Tools are bolted to the end of a robot's wrist on this part, whose outer face follows ISO 9409-1-50-4-M6: rim 63, recess 31.5, four M6 on a 50 circle and a 6 mm dowel hole on the same circle. Behind it is a reducer with an output face 54 across, eight M3 threads on a 40 circle and a fixed housing that lies 3 further back; the tool face must stand 12 in front of the output face. It carries 20 kg, with peaks of 56 N m in twist and 107 in tilt, among weld spatter and with tools changed now and then. Output: 300 a year.

Eight M3 screws have to carry everything, so they must be tightened hard. At about 4 kN each they hold 8 x 4 x 0.12 x 20 = 77 N m by friction, against 56, and tilt adds 2 x 107 / (8 x 0.020) = 1.3 kN to the worst of them. Each head presses with some 270 MPa, too much for aluminium. I take 42CrMo4, whose threads also stand repeated tool changes.

The part is turned from bar, then drilled, tapped and reamed. Blackening leaves the fits as they are.

A rim 2.5 high slips over the reducer's output and centres the flange, and still clears the fixed housing by 0.5. The M3 heads are sunk 5 below the tool face, between the recess and the tool's screws. The M6 threads are blind. If they ran right through the 12 mm body, a tool screw that reaches more than 12 in would push the flange off the reducer's output face and could break the M3 screws. So they end 8 in, and their 5 mm drill stops at 11, 1 short of that face; should its point break through, no M6 screw can follow. The drawing and the robot's manual must give tool screws a reach of 6 to 8, because a longer one jams before it clamps the tool. The tool's adapter has 10 under its screw heads, where an M6 x 20 would reach 10 in, so I ask its designer for M6 x 16: they reach 6, one diameter, which is enough in this steel. A 20 bore goes through the middle.

CAD program (build123d, mm):

```python
"""Tool flange. z = 0 lies on J5, the axis that tilts the wrist; the reducer's output face is at z = -93, and the tool face looks down at z = -105."""

import math
from typing import NamedTuple
from build123d import *

PITCH = {3: 0.5, 4: 0.7, 5: 0.8, 6: 1, 8: 1.25, 10: 1.5, 12: 1.75, 16: 2}  # metric coarse
CLEAR = {3: 3.4, 4: 4.5, 5: 5.5, 6: 6.6, 8: 9, 10: 11, 12: 13.5}  # clearance holes
SINK = {3: 6, 4: 8, 5: 10, 6: 11, 8: 14.5, 10: 17.5, 12: 20}  # counterbores
LEAD = 0.5  # lead-in chamfer of bores, spigots and shaft ends
DOWEL_SLOT = 1
RAMP = 30  # slope of the edges that slide over an O-ring, degrees
CENTRE = [(0, 0)]


def polar(radius, angle, about=(0, 0)):
    return about[0] + radius * math.cos(math.radians(angle)), about[1] + radius * math.sin(math.radians(angle))


def ring(d, count, start=0, about=(0, 0)):
    return [polar(d / 2, start + 360 * k / count, about) for k in range(count)]


def point(axis, level, spot=(0, 0)):
    return Vector(*{"X": (level, *spot), "Y": (spot[0], level, spot[1]), "Z": (*spot, level)}[axis[-1]])


def place(way, level, spot=(0, 0), turn=0):
    """A place whose z points along way, such as "-Y"."""
    plane = Plane(point(way, level, spot), x_dir=(0, 1, 0) if way[1] == "X" else (1, 0, 0), z_dir=point(way, int(way[0] + "1")))
    return plane.location * Rot(0, 0, turn)


class Holes(NamedTuple):
    """Round cuts from level start to level end. Kinds: drill, tap, ream (each blind or through), sink, bore, seat (a bore that fits), track (a ring-shaped face) and ramp (a flat cone on a hole's edge)."""
    name: str
    kind: str
    d: float
    axis: str
    start: float
    end: float
    at: list = CENTRE
    through: bool = False
    cored: float = 0  # what is open already, or what stands inside a track
    fine: float = 0  # pitch of a fine thread

    @property
    def way(self):
        return "-+"[self.start > self.end] + self.axis

    @property
    def pitch(self):
        return self.fine or PITCH[self.d]


class Flat(NamedTuple):
    """A rectangle (u0, v0, u1, v1) milled from level start down to level end: an open face, or a pocket with corners of radius r."""
    name: str
    axis: str
    start: float
    end: float
    span: tuple
    r: float = 0
    way = Holes.way


class Pocket(NamedTuple):
    """An outline milled from level start down to level end."""
    name: str
    axis: str
    start: float
    end: float
    outline: list
    through: bool = False


class Ramp(NamedTuple):
    """A lead-in from level start down to level end, on an edge that lies along y at x = edge and looks toward -x."""
    name: str
    start: float
    end: float
    edge: float
    sides: tuple
    axis = "Z"

    @property
    def foot(self):
        return self.edge + abs(self.end - self.start) / math.tan(math.radians(RAMP))


class Dowels(NamedTuple):
    """Parallel pins that stand half in each piece; the joint lies at level, and way points from the piece that they are pressed into to the other."""
    name: str
    d: int
    length: int
    way: str
    level: float
    at: list

    def holes(self, side):
        """Side -1 is the piece that grips them, and 1 the one that slips over them, whose holes are 1 deeper."""
        deep = self.length / 2 + (side > 0)
        return Holes(self.name + " holes", "ream", self.d, self.way[1], self.level, self.level + side * int(self.way[0] + "1") * deep, self.at)

    def slotted(self, pilot=None, top=None):
        """For the piece that slips over them, right through it if its top is given. A pilot, or else the first pin's hole, locates it; the last pin only clocks it, in a slot that points there."""
        holes = self.holes(1)._replace(start=top, end=self.level, through=True) if top else self.holes(1)
        (u, v), (u0, v0) = self.at[-1], pilot or self.at[0]
        ends = ring(DOWEL_SLOT, 2, math.degrees(math.atan2(v - v0, u - u0)), (u, v))
        slot = Pocket(self.name + " slot", holes.axis, holes.start, holes.end, [(*end, self.d / 2) for end in ends], holes.through)
        return [slot] if pilot else [holes._replace(at=self.at[:1]), slot]


class Screws(NamedTuple):
    """Socket cap screws of grade 12.9, set with thread locker, at half torque where they bear on aluminium. Their heads, or their washers, bear at level and look along way."""
    name: str
    d: int
    length: int
    way: str
    level: float
    at: list
    washer: tuple = ()

    @property
    def sign(self):
        return int(self.way[0] + "1")

    @property
    def places(self):
        return [place(self.way, self.level, spot) for spot in self.at]

    @property
    def washers(self):
        return [(self.name + " washer", *range(1, len(self.at) + 1))] if self.washer else []

    def clear(self, end, start=None):
        return Holes(self.name + " holes", "drill", CLEAR[self.d], self.way[1], self.level if start is None else start, end, self.at, True)

    def sunk(self, start):
        return Holes(self.name + " counterbores", "sink", SINK[self.d], self.way[1], start, self.level, self.at)

    def tapped(self, start, through=None):
        end = self.level - self.sign * (self.length + math.ceil(1.5 * PITCH[self.d])) if through is None else through
        return Holes(self.name + " threads", "tap", self.d, self.way[1], start, end, self.at, through is not None)


class Round(NamedTuple):
    """A turned shape: its outside and its bore as (diameter, level), both from the low end to the high end."""
    outside: list
    inside: list = []


def steps(start, *rest):
    """(diameter, level) corners of cylinders in a row: the first level, then each diameter with the level where it ends."""
    levels = [start, *(z for _, z in rest)]
    return [corner for (d, z), before in zip(rest, levels) for corner in ((d, before), (d, z))]


def eased(shape):
    """The half section of a turned shape as (radius, level), its square outer corners chamfered."""
    (_, low), (_, high) = shape.outside[0], shape.outside[-1]
    corners = [Vector(d / 2, z) for d, z in shape.outside + (shape.inside or [(0, low), (0, high)])[::-1]]
    section = []
    for before, here, after in zip(corners[-1:] + corners, corners, corners[1:] + corners[:1]):
        come, go = here - before, after - here
        size = min(LEAD, 0.4 * come.length, 0.4 * go.length)
        square = here.X > 0 and come.normalized().cross(go.normalized()).Z > 0.99
        section += [here - come.normalized() * size, here + go.normalized() * size] if square else [here]
    return [(p.X, p.Y) for p in section]


def corners(*points):
    """Circles for an outline through corners (u, v, radius), anticlockwise."""
    circles = []
    for before, here, after in zip(points[-1:] + points, points, points[1:] + points[:1]):
        come, go = (Vector(*here[:2]) - Vector(*before[:2])).normalized(), (Vector(*after[:2]) - Vector(*here[:2])).normalized()
        radius = math.copysign(here[2], come.cross(go).Z) if len(here) > 2 else 0
        centre = Vector(*here[:2]) + Vector(-come.Y - go.Y, come.X + go.X) * (radius / (1 + come.dot(go)))
        circles.append((centre.X, centre.Y, radius))
    return circles


def oblong(u0, v0, u1, v1, r=0):
    """Circles for a rectangle with round corners; a slot has two."""
    return list(dict.fromkeys((round(u, 6), round(v, 6), r) for u, v in ((u1 - r, v0 + r), (u1 - r, v1 - r), (u0 + r, v1 - r), (u0 + r, v0 + r))))


def band(circles, inset=0):
    """A band drawn anticlockwise round circles (u, v, radius; negative in a hollow): for each, (start, middle, end) of its arc."""
    circles = [(u, v, r - inset) for u, v, r in circles]
    normals = [math.degrees(math.atan2(b[1] - a[1], b[0] - a[0]) - math.acos(round((a[2] - b[2]) / math.dist(a[:2], b[:2]), 13))) for a, b in zip(circles, circles[1:] + circles[:1])]
    arcs = []
    for (u, v, r), first, last in zip(circles, normals[-1:] + normals, normals):
        turn = (last - first) % 360 - 360 * (r < 0)
        arcs.append([polar(r, first + turn * share, (u, v)) for share in (0, 0.5, 1)])
    return arcs


def outline(circles, axis="Z", level=0, inset=0):
    """The face inside such a band, or inside one circle, square to the axis."""
    if len(circles) == 1:
        return Face(Wire.make_circle(circles[0][2] - inset, Plane(place("+" + axis, level, circles[0][:2], 45))))
    arcs, edges = [[point(axis, level, p) for p in arc] for arc in band(circles, inset)], []
    for arc, following in zip(arcs, arcs[1:] + arcs[:1]):
        if (arc[0] - arc[2]).length > 1e-6:
            edges.append(Edge.make_three_point_arc(*arc))
        if (arc[2] - following[0]).length > 1e-6:
            edges.append(Edge.make_line(arc[2], following[0]))
    return Face(Wire(edges))


def slab(circles, axis, start, end, draft=0, inset=0, mode=Mode.ADD):
    """Extrudes an outline from level start to level end, narrowing by its draft."""
    face, way = outline(circles, axis, start, inset), point(axis, math.copysign(1, end - start))
    extrude(face if face.normal_at().dot(way) > 0 else -face, abs(end - start), taper=draft, mode=mode)


def spin(circles, axis="Z", at=(0, 0), mode=Mode.ADD):
    """Revolves an outline of (radius, level) about an axis through the spot."""
    revolve(place("+" + axis, 0, at, 45) * outline(circles, "Y"), Axis(point(axis, 0, at), point(axis, 1)), mode=mode)


def turned(shape, axis="Z", at=(0, 0), mode=Mode.ADD):
    spin(corners(*eased(shape)), axis, at, mode)


def post(d, axis, start, end, at=CENTRE, draft=0, mode=Mode.ADD):
    """Cylinders at the spots from level start to level end; with draft they narrow toward the end."""
    height, low = abs(end - start), (Align.CENTER, Align.CENTER, Align.MIN)
    with Locations(*[place("-+"[end > start] + axis, start, spot, 45) for spot in at]):
        if draft:
            Cone(d / 2, d / 2 - height * math.tan(math.radians(draft)), height, align=low, mode=mode)
        else:
            Cylinder(d / 2, height, align=low, mode=mode)


def machine(cuts):
    """Takes the listed faces, pockets and holes out of the piece that is being built."""
    for cut in cuts:
        down = math.copysign(1, cut.end - cut.start)
        if isinstance(cut, Flat):
            slab(oblong(*cut.span, cut.r), cut.axis, cut.start, cut.end, mode=Mode.SUBTRACT)
            continue
        if isinstance(cut, Pocket):
            slab(cut.outline, cut.axis, cut.start, cut.end, mode=Mode.SUBTRACT)
            continue
        if isinstance(cut, Ramp):
            slab(corners((cut.edge, cut.start), (cut.foot, cut.start), (cut.edge, cut.end)), "Y", *cut.sides, mode=Mode.SUBTRACT)
            continue
        if cut.kind == "track":
            spin(oblong(cut.cored / 2, min(cut.start, cut.end), cut.d / 2, max(cut.start, cut.end)), cut.axis, cut.at[0], Mode.SUBTRACT)
            continue
        post(cut.d, cut.axis, cut.start, cut.end, cut.at, (90 - RAMP) * (cut.kind == "ramp"), Mode.SUBTRACT)
        if cut.kind == "tap" and not cut.through:  # the tapping drill goes three pitches further
            post(cut.d - cut.pitch, cut.axis, cut.end, cut.end + down * 3 * cut.pitch, cut.at, mode=Mode.SUBTRACT)
        if cut.kind == "ream" and not cut.through:  # the drill before a reamer goes 1 further
            post(cut.d - 0.2, cut.axis, cut.end, cut.end + down, cut.at, mode=Mode.SUBTRACT)
        if cut.kind == "seat":
            post(cut.d + 2 * LEAD, cut.axis, cut.start, cut.start + down * LEAD, cut.at, 45, Mode.SUBTRACT)


FLANGE = 105  # J5 to the tool flange


class Wave(NamedTuple):
    """A hollow strain wave unit. The flange seats on z = 0; the output looks up at out, the input down at -tail."""
    name: str
    ratio: int
    flange: int
    thick: int
    pcd: int
    screw: int
    body: int
    depth: float
    face: int
    out: int
    bolts: list
    bolt: int
    bore: int
    input: int
    input_pcd: float
    input_screw: int
    tail: float
    grams: tuple  # housing, output, input


J6_WAVE = Wave("strain wave reducer, hollow unit SHG 17, 80 to 1, 29 N m", 80, 84, 7, 74, 3, 64, 28.5, 54, 20, ring(40, 8, 22.5), 3, 19, 32, 25.5, 3, 35.5, (680, 200, 120))
J6_SEAT = -73
J6_FACE = J6_SEAT - J6_WAVE.out
FLANGE_RIM = 63  # the tool flange is ISO 9409-1-50-4-M6
FLANGE_RECESS = 31.5
TOOL_FLANGE = Round(steps(-FLANGE, (FLANGE_RIM - 0.03, J6_FACE + 2.5)), steps(-FLANGE, (FLANGE_RECESS, 6 - FLANGE), (20, J6_FACE), (J6_WAVE.face + 0.02, J6_FACE + 2.5)))
J6_OUT = Screws("J6 output screw", 3, 12, "-Z", J6_FACE - 7, J6_WAVE.bolts)
TOOL_SCREWS = Screws("Adapter screw", 6, 16, "-Z", -FLANGE - 10, ring(50, 4, 45))  # they reach 6 in; their threads end 8 in, so that no tool screw can press on the reducer
TOOL_DOWEL = Dowels("Tool dowel", 6, 14, "-Z", -FLANGE, [(25, 0)])
FLANGE_CUTS = [J6_OUT.sunk(-FLANGE), J6_OUT.clear(J6_FACE), TOOL_SCREWS.tapped(-FLANGE), TOOL_DOWEL.holes(-1)]
shape = TOOL_FLANGE
axis = "Z"
cuts = FLANGE_CUTS

with BuildPart() as piece:
    turned(shape, axis)
    machine(cuts)

result = piece.part
```
